A lamp mast has a 110 mm aluminium core with four glass tubes, 26 mm in diameter, set in flutes on a 51 mm radius at 45 degrees to the main axes. Design the white ring that grips the core, once where the mast leaves the robot's body and once halfway up, without metal ever touching the glass, which may bow to fill 28 mm. From below, it takes a stack of plate and seal, 211 mm in diameter and 5.04 mm thick, held by four M4 screws on a 92 mm radius on the main axes; at the body, these screws also hold the ring to the robot's top, and a push on the mast can press on it sideways with up to 1.6 kN. It is wiped down often and stands in ultraviolet light; 200 are needed yearly.

The core is free of tubes only on the main axes, so the ring grips it there. Four ribs, 14 mm wide, reach inward from a 4 mm outer wall. Two end on the core's 55 mm radius and set the centre; the opposite two stop at 57 mm and carry M6 set screws that press the core against the first pair. At 1.6 kN, a rib 14 mm wide and 32 mm tall sees 3.6 MPa behind its rounded nose; pushed the other way, an M6 set screw sees 1,600 / 20.1 = 80 MPa. At the body, the four M4 screws, tightened to 2 kN each, hold 4 × 2,000 × 0.15 = 1,200 N by friction; the other 400 N shears them at 400 / (4 × 8.78) = 11 MPa.

The part is machined from 6061-T6: hollowed from below, then rounded and opened from above. It is 220 mm across and 42 mm high, with a 4 mm edge radius for easy wiping. The 5 mm top has 31 mm holes round the tubes, which clear a bowed tube by 1.5 mm.

A 212 mm recess, 5.04 mm deep, takes plate and seal flush. The M4 threads run up into the ribs. White powder coating withstands the wiping. The lamps' ultraviolet light will slowly yellow and chalk it; the metal beneath keeps its strength, so a chalked ring needs a new coat.

CAD program (FreeCAD, mm):

```python
"""Mast ring. Serves as foot and as collar; it is clamped to the core by two set screws, and touches the tubes only with its seal."""

import math
import FreeCAD as App
import Part
from FreeCAD import Vector

PLATE = 3.04
CLEAR = {3: 3.4, 4: 4.5, 5: 5.5, 6: 6.6, 10: 11, 12: 13}  # clearance holes
LEAD = 0.5  # the top's opening is cut this much deeper than the top is thick
CORE_R = 55
LOBE_R = 3
FLUTE_R, FLUTE_OFFSET = 21, 12  # a flute is two arcs, centred this far to either side of its tube, so that they throw the light past it
LAMP_R = 51
LAMP_HOLE = 31
CUSP_SLOT = 14
RING_D = 220
RING_H = 42
RING_EDGE = 4
RING_WALL, RING_TOP, RING_PLAY, RIB_W, RIB_TIP, RIB_ROOT = 4, 5, 0.5, 14, 57, 7
RING_SCREW_R, RING_THREAD, CLAMP_Z, CLAMP_END = 92, 12, 26, 70
SEAL_GAP = 2
RING_SEAT = PLATE + SEAL_GAP
X, Y, Z = Vector(1, 0, 0), Vector(0, 1, 0), Vector(0, 0, 1)
SIDES = (1, -1)  # left, right
QUARTERS = [90 * k for k in range(4)]


def circle(r, count, z=0):
    return [Vector(r * math.cos(2 * math.pi * k / count), r * math.sin(2 * math.pi * k / count), z) for k in range(count)]


RING_SCREWS = circle(RING_SCREW_R, 4, RING_SEAT)


def holes(d, points, way, depth):
    """Cylinders for blind holes of this depth along way."""
    return [Part.makeCylinder(d / 2, depth, p, way) for p in points]


def arc(centre, start, end):
    """The shorter arc from start to end."""
    middle = (start - centre + end - centre).normalize() * (start - centre).Length
    return Part.Arc(start, centre + middle, end).toShape()


def line(start, end):
    return Part.LineSegment(start, end).toShape()


def face(edges):
    return Part.Face(Part.Wire(Part.sortEdges(edges)[0]))


def mast_opening(play):
    """The way for core and tubes through a plate; slots take out the thin webs between them."""
    core_r, flute_r, lobe_r = CORE_R + play, FLUTE_R - play, LOBE_R + play
    half = CUSP_SLOT / 2
    reach = math.hypot(LAMP_R, FLUTE_OFFSET)
    turn = math.acos(((core_r - lobe_r) ** 2 + reach ** 2 - (flute_r + lobe_r) ** 2) / (2 * (core_r - lobe_r) * reach))
    angle = math.atan2(FLUTE_OFFSET, LAMP_R) + turn

    # one quarter, with its tube on the x axis
    quarter = []
    for s in SIDES:
        flute = Vector(LAMP_R, s * FLUTE_OFFSET, 0)
        lobe = Vector(math.cos(angle), s * math.sin(angle), 0) * (core_r - lobe_r)
        a = lobe * (core_r / (core_r - lobe_r))
        b = flute + (lobe - flute) * (flute_r / (flute_r + lobe_r))
        c = Vector(LAMP_R - math.sqrt(flute_r ** 2 - (FLUTE_OFFSET - half) ** 2), s * half, 0)
        d = Vector(LAMP_R - math.sqrt((LAMP_HOLE / 2) ** 2 - half ** 2), s * half, 0)
        quarter += [arc(lobe, a, b), arc(flute, b, c), line(c, d)]
    quarter.append(Part.Arc(d, Vector(LAMP_R + LAMP_HOLE / 2, 0, 0), Vector(d.x, -d.y, 0)).toShape())
    quarter.append(arc(Vector(0, 0, 0), a, Vector(-a.y, -a.x, 0)))  # end of the lobe

    return face([e.rotated(Vector(0, 0, 0), Z, 45 + q) for q in QUARTERS for e in quarter])


def rib(tip):
    """Section of a rib along x, with a round tip and with fillets where it meets the wall."""
    wall_r = RING_D / 2 - RING_WALL
    half = RIB_W / 2
    root_y = half + RIB_ROOT
    root_x = math.sqrt((wall_r - RIB_ROOT) ** 2 - root_y ** 2)
    edges = [Part.Arc(Vector(tip + half, half, 0), Vector(tip, 0, 0), Vector(tip + half, -half, 0)).toShape()]
    ends = []
    for s in SIDES:
        root = Vector(root_x, s * root_y, 0)
        side = Vector(root_x, s * half, 0)
        end = root * (wall_r / (wall_r - RIB_ROOT))
        edges += [line(Vector(tip + half, s * half, 0), side), arc(root, side, end)]
        ends.append(end)
    edges.append(arc(Vector(0, 0, 0), *ends))
    return face(edges)


def ring_pocket():
    """The hollow of foot and collar, between four ribs. Two carry set screws; the two opposite bear on the core and centre the ring."""
    pocket = Part.makeCylinder(RING_D / 2 - RING_WALL, RING_H - RING_TOP).rotated(Vector(0, 0, 0), Z, 45)
    ribs = []
    for turn, tip in zip(QUARTERS, (RIB_TIP, RIB_TIP, CORE_R, CORE_R)):
        bar = rib(tip).extrude(Z * (RING_H - RING_SEAT))
        bar.translate(Z * RING_SEAT)  # seat of floor and seal
        ribs.append(bar.rotated(Vector(0, 0, 0), Z, turn))
    return pocket.cut(ribs)


ring = Part.makeCylinder(RING_D / 2, RING_H)
ring = ring.makeFillet(RING_EDGE, [e for e in ring.Edges if e.CenterOfMass.z > RING_H - 0.01])
ring = ring.cut(ring_pocket())

opening = mast_opening(RING_PLAY)
opening.translate(Z * RING_H)
ring = ring.cut(opening.extrude(Z * -(RING_TOP + LEAD)))

ring = ring.cut(holes(4, RING_SCREWS, Z, RING_THREAD))
ring = ring.cut(holes(3.3, RING_SCREWS, Z, RING_THREAD + 3))
for way in (X, Y):  # set screws
    ring = ring.cut(holes(6, [way * CORE_R + Z * CLAMP_Z], way, RING_D))
    ring = ring.cut(holes(CLEAR[6], [way * CLAMP_END + Z * CLAMP_Z], way, RING_D))

result = ring
Part.show(result)
```
